Two struts a year are needed for a powered chair's welded steel seat frame, one on each side. Each props the front of the rail under the seat and holds a control at its upper end.

Datum: where the strut's axis crosses that of the lower rail, a level 25 mm tube. The strut rises forward at 40°.

- The upper rail, a 25 mm tube, is welded on from behind, with its axis 65 mm above the lower one. It brings 400 N down, half the pilot's weight.
- Right side: a solid 20 mm bar slides in from above, down to 45 mm from the datum.
- Left side: a 20.6 mm spigot, 35 mm long, slides in; its 25 mm body sits on the strut's end, 140 mm from the datum.
- A level M6 bolt crosses either insert 125 mm from the datum.

The inserts ask for a round bore a little over 20.6 mm, and the control's body for 25 mm outside. Stock 25 × 2 mm seamless tube gives both, with a 21 mm bore. In welded tube the bead inside the seam could stop the spigot, which has only 0.2 mm of room all round. S355 welds readily to the rest of the frame.

Taken as a bare cantilever, the strut sees 400 N × 77.5 mm = 31 N m at its foot. On the tube's 770 mm³ that is 40 MPa, so the standard wall is enough.

The lower end is notched to sit on the 25 mm rail. The saddle's thin ears are cut off 5 mm before the rail's axis, since feather edges burn away in welding. The upper end is sawn square, as a seat for the control.

One 6.6 mm hole goes straight through, 125 mm along. It needs no liner, because both inserts are solid there and keep the bolt from crushing the tube. Left and right struts are the same.

CAD program (CadQuery, mm):

```python
"""Front strut. X runs up its axis from the datum, Y points up and back, and Z is level, along the bolt."""

import math
import cadquery as cq


def sin(degrees):
    return math.sin(math.radians(degrees))


def cos(degrees):
    return math.cos(math.radians(degrees))


CLEAR = {3: 3.4, 4: 4.5, 5: 5.5, 6: 6.6, 8: 9, 12: 13}
TUBE_D, TUBE_WALL, COPE_LAND = 25, 2, 5
STRUT_ANGLE, STRUT_L = 40, 140
STRUT_BOLT = 125
UP = (0, 0, 1)

start = 180 - STRUT_ANGLE

tube = cq.Workplane("YZ").circle(TUBE_D / 2).circle(TUBE_D / 2 - TUBE_WALL).extrude(STRUT_L)

# The coped end: trimmed flat to leave a land, then hollowed to sit on the rail
trim = (
    cq.Workplane(cq.Plane(origin=(COPE_LAND / sin(start), 0, 0), xDir=UP, normal=(sin(start), -cos(start), 0)))
    .rect(4 * TUBE_D, 4 * TUBE_D)
    .extrude(-2 * TUBE_D)
)
rail = (
    cq.Workplane(cq.Plane(origin=(0, 0, 0), xDir=UP, normal=(cos(start), sin(start), 0)))
    .circle(TUBE_D / 2)
    .extrude(3 * TUBE_D, both=True)
)

bolt = cq.Workplane("XY").center(STRUT_BOLT, 0).circle(CLEAR[6] / 2).extrude(TUBE_D, both=True)

result = tube.cut(trim).cut(rail).cut(bolt)
```
